- Two cross-members carry the electrics shelf inside the chassis of a battery-driven site machine; this is one of them.
- It spans two steel side frames whose inner faces are 424 mm apart.
- The shelf is a 5 mm steel plate that lies on top. Two M5 screws hold it to each cross-member, 190 mm to each side of the middle, and it must come off for service.
- Shelf and units weigh about 25 kg, shared by the two. Allow for jolts of 3 g.
- Ballast stands 17 mm behind the rear one's centreline. An oil tank below must lift out past it, 20 mm ahead of that line.
- 300 a year.

A piece of flat bar does this with one saw cut and no bending. It is S235, 424 mm long, 30 wide and 12 thick, welded between the frames.

The width leaves 2 mm to the ballast and 5 mm for the tank to pass. Half the shelf at 3 g is about 370 N. Even if all of that stood at mid-span, the stress would be 370 × 424 / 4 / 720 mm³ = 54 MPa.

The thickness is also the thread: the M5 holes go right through 12 mm of steel, so no nuts have to be reached from below. They are tapped after welding, which keeps their 380 mm pitch true to the shelf.

CAD program (build123d, mm):

```python
"""Shelf bar."""

from functools import cache
from build123d import *

FRAME_Y = 212
SHELF_BAR = (30, 12)
SHELF_SCREW_Y = 190


def corners(span):
    """The holes of a rectangular pattern; a span of 0 gives a row."""
    return sorted({(i * span[0] / 2, j * span[1] / 2) for i in (-1, 1) for j in (-1, 1)})


def drill(points, diameter):
    """Through holes along z in the piece being built."""
    with Locations(*[tuple(p) for p in points]):
        Hole(diameter / 2)


@cache
def make_shelf_bar():
    with BuildPart() as bar:
        Box(2 * FRAME_Y, *SHELF_BAR)
        drill(corners((2 * SHELF_SCREW_Y, 0)), 5)
    return bar.part


result = make_shelf_bar()
```
